- Closes the gear side of a steering servo, carries it on the chassis and ends its travel.
- Datum: centre of the joint face, z up. The case below is 40.1 × 19.8 there, with a lip 37.7 × 17.4 × 0.6 high.
- 1.7 mm screws on 35.5 × 15.2 reach z 5.6 from below.
- Chassis: 3 mm screws with washers, 48.5 × 10, seat at z 2.2.
- Gears: 17.3 across at x 9.9 to z 6; 14.5 at x -1.35, z 6.4–9; 15.4 at x -10.35 to z 1.1, then 9.4 to z 5.6 and 5.1 to z 9.
- Pins 1.47 at x -1.35 and -10.35 end at z 10.4.
- Output bush 9.2 × 2.5, x 9.9, from z 9.4; 36 N sideways. Shaft 5.95; its spline for the horn starts at z 12.9.
- Output lug: 2.4 wide, radius 7.0, top z 8.8; stop it 90° either side of +x against 0.29 N·m.
- Label 10.2 × 16 on top. Dust. 100,000 yearly.

This piece takes the horn's side load to the chassis, so the bush seat and the mounting ears are one moulding in glass-filled nylon. The ears are 2.5 mm thick and span 55 mm.

- Walls are 1.1 mm, thinned to 0.9 mm beside the output gear, which gives its teeth 0.3 mm of room. The ceiling meets them in a 0.6 mm cove.
- Two ribs hang 3 mm from the ceiling and join the side walls. The lug meets them over 2.2 × 2.0 mm at a mean radius of 5.9 mm: 49 N / 4.4 mm² = 11 MPa.
- Short bosses hold the pins and end at z 9.1, 0.1 mm above the gears, which makes them thrust faces. A half-round bump outside leaves 0.8 mm of plastic over the middle pin's socket.
- The bush presses into a faceted seat with 0.08 mm of interference.
- Corner columns carry 1.45 mm pilots, in which the screws form their threads.
- Everything inside opens toward the joint, so the core pulls straight.

The part in CadQuery (millimetres):

```python
"""Top cover. Here z counts from the servo's base: the joint face, z 0 in the brief, lies at UPPER_SEAM, z 24."""

from math import cos, pi, radians, tan
import cadquery as cq

LENGTH, WIDTH, CORNER_R = 40.5, 20.2, 1.5  # at the lower seam
DRAFT, RIB_DRAFT = 0.5, 1.0
LOWER_SEAM, UPPER_SEAM, SEAM_BEVEL = 3.0, 24.0, 0.15
TAB_Z, TAB_T, TAB_SPAN, TAB_W, TAB_R = 26.2, 2.5, 55.0, 17.6, 1.0
TAB_EDGE_R, TAB_ROOT_R = 0.25, 0.5
MOUNT_X, MOUNT_Y, MOUNT_D = 48.5, 10.0, 4.5  # standard-size servo mounting pattern
MOUNT_BEVEL = 0.4  # under each hole
SHOULDER_Z, SHOULDER_R = 34.9, 0.4
MOTOR_END_Z, LEAD_END_Z = 32.1, 32.4  # the shoulder falls toward both ends
SLOPE_X, BEVEL_X = -2.5, 17.6  # where it starts to fall
TOP_Z, TOP_W, TOP_EDGE_R, TOP_DRAFT = 35.3, 18.2, 0.15, 3.0
PLATFORM_FOOT_X, PLATFORM_FOOT_Z, PLATFORM_X0, PLATFORM_X1, PLATFORM_R = -18.7, 31.8, -16.3, -2.3, 0.8
PAD_X0, PAD_X1, PAD_FOOT_X, PAD_R, PAD_BROW_R, PAD_EDGE_R = -1.1, 18.2, 19.9, 0.4, 0.8, 0.3
BUMP_R, BUMP_GROOVE_R = 2.1, 3.2
RECESS_X, RECESS_L, RECESS_W, RECESS_DEPTH = -9.1, 11.4, 16.4, 0.3
BOSS_FOOT_D, BOSS_TOP_D, BOSS_Z, BOSS_EDGE_R, BOSS_FOOT_R = 14.7, 11.6, 36.9, 0.5, 0.8
TIP_Z = 40.7
LEAD_IN = 0.3


class Stage:
    def __init__(self, module, pinion, wheel, face):
        self.module = module
        self.pinion = pinion
        self.wheel = wheel
        self.face = face

    @property
    def centres(self):
        return self.module * (self.pinion + self.wheel) / 2


STAGE_1 = Stage(0.3, 9, 51, 1.0)  # motor to first gear; the finest hob is module 0.3
STAGE_3 = Stage(0.4, 10, 35, 2.6)  # second to third gear
STAGE_4 = Stage(0.5, 12, 33, 4.5)  # third gear to output
OUTPUT_X = 9.9
MIDDLE_X = OUTPUT_X - STAGE_4.centres
MOTOR_X = MIDDLE_X - STAGE_1.centres
END_FLOAT = 0.1
FACE_GAP = 0.4
PIN_PLAY = 0.03
CRUSH, PIN_CRUSH = 0.08, 0.02  # interference across the facets or ribs of a moulded seat, and of those at both ends of a gear pin
SEAT_FACETS, PIN_FACETS = 12, 8
GEARS_TOP = 33.0
THIRD_Z = GEARS_TOP - STAGE_3.face - FACE_GAP - STAGE_4.face  # underside of the teeth
THIRD_PINION_L = STAGE_4.face + FACE_GAP
OUTPUT_ROOM_D = 18.0
LUG_W = 2.4
GEAR_BORE = 1.5
PIN_BEVEL = 0.15
SOCKET_TOP = 34.5
PIN_D = GEAR_BORE - PIN_PLAY
BUSH_D = 9.2
BUSH_Z = 33.4
BUSH_L = 2.5
WALL = 1.1
ROOT_R = 0.3
LIP_BEVEL = 0.2
SEAM_INSET = (UPPER_SEAM - LOWER_SEAM) * tan(radians(DRAFT))
SCREW_X, SCREW_Y, COLUMN_R = 35.5, 15.2, 1.85
SCREW_PILOT_D = 1.45
PILOT_DEPTHS = (7.0, 9.2)  # at the motor end and at the lead end, each cored to just under the shoulder
CEILING_Z, ATTIC_X, ATTIC_W = 33.8, -15.4, 15.8
COVE_R, COVE_TURN_R = 0.6, 0.7  # half a wall, where the top cover's ceiling meets its walls, and the corners that this cove runs round
SOCKET_BOSS_D = 2.8
BUSH_HOUSING_D, SHAFT_HOLE_D = 11.4, 6.2
STOP_T, STOP_Y, STOP_Z = 1.6, 4.8, 30.8


def lean(height, angle=DRAFT):
    """How far a drafted wall leans over its height."""
    return height * tan(radians(angle))


def level(z, x=0):
    return cq.Workplane("XY", origin=(x, 0, z))


def across(points, half_width=WIDTH):
    """A prism across the case, from its outline seen from the side."""
    return cq.Workplane("XZ", origin=(0, half_width, 0)).polyline(points).close().extrude(2 * half_width)


def cone(r1, r2, height):
    return cq.Workplane(obj=cq.Solid.makeCone(r1, r2, height))


def rounded(length, width, r):
    return cq.Sketch().rect(length, width).vertices().fillet(r).reset()


def circles(part, z, d):
    """The part's round edges of diameter d at height z."""
    return part.edges("%CIRCLE").filter(lambda e: abs(e.arcCenter().z - z) < 1e-4 and abs(2 * e.radius() - d) < 0.02)


def case_room(inset, corner_r):
    """The inside of the case in plan, with a screw column in each corner."""
    column = COLUMN_R + inset - WALL
    return (
        cq.Sketch()
        .rect(LENGTH - 2 * inset, WIDTH - 2 * inset)
        .rarray(SCREW_X + 4 * column, SCREW_Y + 4 * column, 2, 2)
        .rect(6 * column, 6 * column, mode="s")
        .reset()
        .vertices("not (>X or <X or >Y or <Y)")
        .fillet(column)
        .reset()
        .vertices(">X or <X or >Y or <Y")
        .fillet(corner_r)
        .reset()
    )


def pilot_hole(d, depth):
    """Cored pilot for a thread-forming screw, with its lead-in at z = 0; d holds at half depth."""
    hole = cone(d / 2 + lean(depth / 2), d / 2 - lean(depth / 2), depth)
    return hole.union(cone(d / 2 + LEAD_IN, d / 2, LEAD_IN))


def faceted_seat(d, depth, crush=CRUSH, facets=SEAT_FACETS, bevel=LIP_BEVEL):
    """Press seat for a round part, from its mouth at z = 0 upward; the facets bear and the corners give them room."""
    seat = cq.Workplane("XY").polygon(facets, (d - crush) / cos(pi / facets)).extrude(depth)
    return seat.union(cone(d / 2 + bevel, d / 2 - bevel, 2 * bevel))


def pin_seat(depth):
    return faceted_seat(PIN_D, depth, PIN_CRUSH, PIN_FACETS, PIN_BEVEL)


def shoulder_block(drop=0.0):
    """The top cover's side view, lowered by drop, right across the case."""
    end = LENGTH / 2
    return across([(-end, 0), (end, 0), (end, LEAD_END_Z - drop - drop / 3), (BEVEL_X - drop / 3, SHOULDER_Z - drop),
                   (SLOPE_X, SHOULDER_Z - drop), (-end, MOTOR_END_Z - drop)])


def top_cover_skin():
    # walls and shoulder
    skin = (
        level(UPPER_SEAM)
        .placeSketch(rounded(LENGTH - 2 * SEAM_INSET, WIDTH - 2 * SEAM_INSET, CORNER_R - SEAM_INSET))
        .extrude(TOP_Z - UPPER_SEAM, taper=DRAFT)
        .intersect(shoulder_block())
    )
    skin = (
        skin.edges()
        .filter(lambda e: e.BoundingBox().zmin > TAB_Z + TAB_T
                and (abs(e.Center().y) > WALL or e.Center().z < SHOULDER_Z - WALL))
        .fillet(SHOULDER_R)
        .faces("<Z").edges().chamfer(SEAM_BEVEL)
    )

    # mounting tabs
    tabs = (
        level(TAB_Z)
        .placeSketch(rounded(TAB_SPAN, TAB_W, TAB_R))
        .extrude(TAB_T, taper=RIB_DRAFT)
        .faces(">Z").edges().fillet(TAB_EDGE_R)
        .faces("<Z").workplane()
        .rarray(MOUNT_X, MOUNT_Y, 2, 2)
        .cskHole(MOUNT_D, MOUNT_D + 2 * MOUNT_BEVEL, 90)
    )

    # under the tabs the end walls take their draft the other way; above them lie coves
    end = (LENGTH - 2 * SEAM_INSET + lean(TAB_Z - UPPER_SEAM, TOP_DRAFT)) / 2
    drop = TAB_Z - UPPER_SEAM - 2 * SEAM_BEVEL
    foot = end - lean(drop, TOP_DRAFT)
    end_walls = across([(-end, TAB_Z), (end, TAB_Z), (foot, TAB_Z - drop), (-foot, TAB_Z - drop)], WIDTH / 2 - CORNER_R)
    cove_span = LENGTH - 2 * (lean(TAB_Z + TAB_T + TAB_ROOT_R - LOWER_SEAM) - TAB_ROOT_R)
    cove_w = TAB_W - 2 * TAB_ROOT_R
    cove_profile = (
        cq.Sketch()
        .rect(cove_span, 2 * TAB_ROOT_R)
        .push([(-cove_span / 2, TAB_ROOT_R), (cove_span / 2, TAB_ROOT_R)])
        .circle(TAB_ROOT_R, mode="s")
        .reset()
    )
    coves = cq.Workplane("XZ", origin=(0, cove_w / 2, TAB_Z + TAB_T)).placeSketch(cove_profile).extrude(cove_w)

    # label platform with the bump over the middle pin
    spread = lean(TOP_Z - PLATFORM_FOOT_Z, TOP_DRAFT)
    platform_l = LENGTH / 2 + PLATFORM_X1
    platform_plan = (
        rounded(platform_l + 2 * spread, TOP_W + 2 * spread, PLATFORM_R + spread)
        .push([(platform_l / 2, 0)])
        .circle(BUMP_R + spread)
        .reset()
        .clean()
    )
    platform = (
        level(PLATFORM_FOOT_Z, PLATFORM_X1 - platform_l / 2)
        .placeSketch(platform_plan)
        .extrude(TOP_Z - PLATFORM_FOOT_Z, taper=TOP_DRAFT)
        .cut(across([(PLATFORM_FOOT_X, PLATFORM_FOOT_Z), (PLATFORM_X0, TOP_Z), (PLATFORM_X0, TIP_Z), (-LENGTH, TIP_Z),
                     (-LENGTH, PLATFORM_FOOT_Z)]))
    )
    platform = (
        platform.edges()
        .filter(lambda e: e.Center().x < PLATFORM_X0 and abs(e.Center().y) > WALL)
        .fillet(PLATFORM_R)
        .faces(">Z").edges().fillet(TOP_EDGE_R)
        .cut(level(TOP_Z, RECESS_X).rect(RECESS_L, RECESS_W).extrude(-RECESS_DEPTH))
    )

    # shaft pad and boss
    pad_side = (
        across([(-LENGTH, LEAD_END_Z), (PAD_FOOT_X, LEAD_END_Z), (PAD_X1, TOP_Z), (-LENGTH, TOP_Z)])
        .edges("|Y").edges(">Z").edges(">X").fillet(PAD_BROW_R)
    )
    pad = (
        level(LEAD_END_Z, (PAD_X0 + LENGTH) / 2)
        .placeSketch(rounded(LENGTH - PAD_X0, TOP_W, PAD_R))
        .extrude(TOP_Z - LEAD_END_Z)
        .cut(level(LEAD_END_Z, PLATFORM_X1).circle(BUMP_GROOVE_R).extrude(TOP_Z - LEAD_END_Z))
        .intersect(pad_side)
    )
    pad = (
        pad.faces(">Z").edges()
        .filter(lambda e: e.BoundingBox().xmin < OUTPUT_X)
        .fillet(PAD_EDGE_R)
        .union(cone(BOSS_FOOT_D / 2, BOSS_TOP_D / 2, BOSS_Z - TOP_Z).translate((OUTPUT_X, 0, TOP_Z)))
    )
    pad = circles(pad, BOSS_Z, BOSS_TOP_D).fillet(BOSS_EDGE_R)
    pad = circles(pad, TOP_Z, BOSS_FOOT_D).fillet(BOSS_FOOT_R)

    return skin.union(tabs).union(end_walls).union(coves).union(platform).union(pad)


def gear_chamber():
    """The room in the top cover. Its ceiling follows the shoulder, and meets the walls in a cove all round."""
    ceiling = shoulder_block(SHOULDER_Z - CEILING_Z).edges("|Y").edges(">Z").fillet(COVE_TURN_R)
    room = (
        level(UPPER_SEAM)
        .placeSketch(case_room(SEAM_INSET + WALL, COVE_TURN_R))
        .extrude(TOP_Z - UPPER_SEAM, taper=DRAFT)
        .intersect(ceiling)
    )
    room = (
        room.edges()
        .filter(lambda e: e.BoundingBox().zmin > TAB_Z
                and (abs(e.Center().y) > WALL or abs(e.Center().x) > SCREW_X / 2))
        .fillet(COVE_R)
    )

    attic = (  # raised under the label platform
        level(STOP_Z, ATTIC_X / 2)
        .placeSketch(rounded(-ATTIC_X, ATTIC_W, PLATFORM_R))
        .extrude(CEILING_Z - STOP_Z, taper=TOP_DRAFT)
        .faces(">Z").edges().fillet(COVE_R)
    )
    output_room = (  # widened round the output gear
        level(UPPER_SEAM, OUTPUT_X)
        .circle(OUTPUT_ROOM_D / 2)
        .extrude(THIRD_Z + THIRD_PINION_L - UPPER_SEAM, taper=DRAFT)
    )
    return room.union(attic).union(output_room)


cover = top_cover_skin().cut(gear_chamber())

# pin bosses, bush housing and the two stops
cover = cover.union(
    level(CEILING_Z)
    .pushPoints([(MIDDLE_X, 0), (MOTOR_X, 0)])
    .circle(SOCKET_BOSS_D / 2)
    .extrude(GEARS_TOP + END_FLOAT - CEILING_Z)
)
cover = circles(cover, CEILING_Z, SOCKET_BOSS_D).fillet(ROOT_R)
cover = cover.union(level(BUSH_Z, OUTPUT_X).circle(BUSH_HOUSING_D / 2).extrude(CEILING_Z - BUSH_Z))
stop_l = WIDTH / 2 - WALL - STOP_Y
stop_x = OUTPUT_X - (LUG_W + STOP_T) / 2 + lean(CEILING_Z - STOP_Z, RIB_DRAFT)
cover = cover.union(
    cq.Workplane(cq.Plane((stop_x, 0, CEILING_Z), (1, 0, 0), (0, 0, -1)))
    .rarray(1, 2 * STOP_Y + stop_l, 1, 2)
    .rect(STOP_T, stop_l)
    .extrude(CEILING_Z - STOP_Z, taper=RIB_DRAFT)
)

# bush seat, shaft hole, pin sockets and screw pilots
cover = cover.cut(faceted_seat(BUSH_D, BUSH_L).translate((OUTPUT_X, 0, BUSH_Z)))
cover = cover.cut(level(BUSH_Z, OUTPUT_X).circle(SHAFT_HOLE_D / 2).extrude(TIP_Z - BUSH_Z))
for x in (MIDDLE_X, MOTOR_X):
    cover = cover.cut(pin_seat(SOCKET_TOP - GEARS_TOP - END_FLOAT).translate((x, 0, GEARS_TOP + END_FLOAT)))
for side, depth in zip((-1, 1), PILOT_DEPTHS):
    for y in (-SCREW_Y / 2, SCREW_Y / 2):
        cover = cover.cut(pilot_hole(SCREW_PILOT_D, depth).translate((side * SCREW_X / 2, y, UPPER_SEAM)))

result = cover
```
